When one of the robot's two water disruptors fires, its barrel slides back 39 mm and a hydraulic damper stops it. Design the piece that passes the force from barrel to damper and moves with them. One per barrel, 60 a year.

Datum: barrel axis, seen from the front, "inward" meaning toward the other barrel.

- Barrel: 28 mm, with a step to 32 mm that pushes the piece backward.
- Damper rod: 8 mm, parallel to the barrel, 44 mm below it, its end tapped M4.
- Fixed guide pin: 8 mm, parallel, 21 mm above and 10 mm inward. It must keep barrel and damper rod in line.
- A fixed sight mount stands alongside; the nearest part of it is a 13 mm round foot, 39 mm below and 19.5 mm inward.

Peak force is 4.5 kN. The barrel must be removable. Expect water and powder residue.

The force enters round the barrel and leaves 44 mm below it, so the collar has to resist being tilted by 4,500 x 0.044 = 198 N m. I mill it from 7075 plate, 20 mm thick: strong, and light on a part that moves with the shot.

Round the 28 mm bore the outline has a radius of 22 mm, which leaves 8 mm of metal at each side. Even if these two strips took the whole 198 N m, they would see 198,000 / 1,067 mm3 = 186 MPa, well under the alloy's yield.

From there the outline narrows to a foot of 8 mm radius, screwed to the damper rod with one M4. The taper keeps it about 2.4 mm clear of the sight mount's foot. A small ear runs on the guide pin in an 8.5 mm hole, loose enough not to bind.

An M6 screw, leaning 50 degrees outward where a key can reach it, holds the collar on the barrel.

Wet powder residue pits bare 7075, so the collar is painted black, with the bores masked to keep their fit, and oiled instead.

The model, in build123d:

```python
"""Recoil collar. It sits against the barrel's step; its foot is screwed to the damper's rod, and its ear runs on the guide pin.

The origin is on the barrel's axis, halfway through the plate; Y is up and Z outward.
BARREL_RISE, BARREL_SPREAD, DAMPER_Y and GUIDE_PIN count from a point midway between the barrels, 23 below their axes.
"""

import math
from build123d import *

AFT = (-1, 0, 0)
CLEAR = {3: 3.4, 4: 4.5, 5: 5.5, 6: 6.6, 8: 9, 10: 11}  # ISO 273 medium holes
LEAD_IN = 0.5
BARREL_D = 28
BARREL_RISE = 23
BARREL_SPREAD = 57
DAMPER_Y = -21
COLLAR_T = 20
COLLAR_R = 22
COLLAR_SCREW = 50
GUIDE_PIN = (44, 47)
GUIDE_PIN_HOLE = 8.5


def towards(angle, length):
    return length * math.cos(math.radians(angle)), length * math.sin(math.radians(angle))


def leaving_angles(circles):
    """Where a band that runs anticlockwise round circles (x, y, radius) leaves each; a negative radius is a hollow."""
    return [math.degrees(math.atan2(y1 - y0, x1 - x0) - math.acos((r0 - r1) / math.hypot(x1 - x0, y1 - y0))) for (x0, y0, r0), (x1, y1, r1) in zip(circles, circles[1:] + circles[:1])]


def rim(circle, angle):
    return Vector(*circle[:2]) + Vector(*towards(angle, circle[2]))


def wrap(circle, start, end):
    return (end - start) % 360 if circle[2] > 0 else -((start - end) % 360)


def around(circles, plane=Plane.XY):
    """A face whose edge runs anticlockwise round circles (x, y, radius); a negative radius is a hollow."""
    angles = leaving_angles(circles)
    with BuildSketch(plane) as sketch:
        with BuildLine():
            for k, circle in enumerate(circles):
                start, end = angles[k - 1], angles[k]
                ThreePointArc(rim(circle, start), rim(circle, start + wrap(circle, start, end) / 2), rim(circle, end))
                Line(rim(circle, end), rim(circles[(k + 1) % len(circles)], end))
        make_face()
    return sketch.sketch


def drill(points, way, d, depth, mouth=0):
    """Holes from points along way; mouth is the diameter of a 90 degree countersink or lead-in."""
    with Locations(*[Plane(origin=p, z_dir=way) for p in points]):
        Cylinder(d / 2, depth, align=(Align.CENTER, Align.CENTER, Align.MIN), mode=Mode.SUBTRACT)
        if mouth:
            Cone(mouth / 2, d / 2, (mouth - d) / 2, align=(Align.CENTER, Align.CENTER, Align.MIN), mode=Mode.SUBTRACT)


ear = (GUIDE_PIN[0] - BARREL_RISE, GUIDE_PIN[1] - BARREL_SPREAD)
with BuildPart() as collar:
    extrude(around([(*ear, 8), (0, 0, COLLAR_R), (DAMPER_Y - BARREL_RISE, 0, 8), (0, 0, COLLAR_R)], Plane.YZ), COLLAR_T / 2, both=True)
    drill([(COLLAR_T / 2, 0, 0)], AFT, BARREL_D, COLLAR_T, BARREL_D + 2 * LEAD_IN)
    drill([(COLLAR_T / 2, *ear)], AFT, GUIDE_PIN_HOLE, COLLAR_T)
    drill([(COLLAR_T / 2, DAMPER_Y - BARREL_RISE, 0)], AFT, CLEAR[4], COLLAR_T)
    drill([(0, *towards(COLLAR_SCREW, COLLAR_R))], (0, *towards(COLLAR_SCREW, -1)), 6, COLLAR_R)

result = collar.part
```
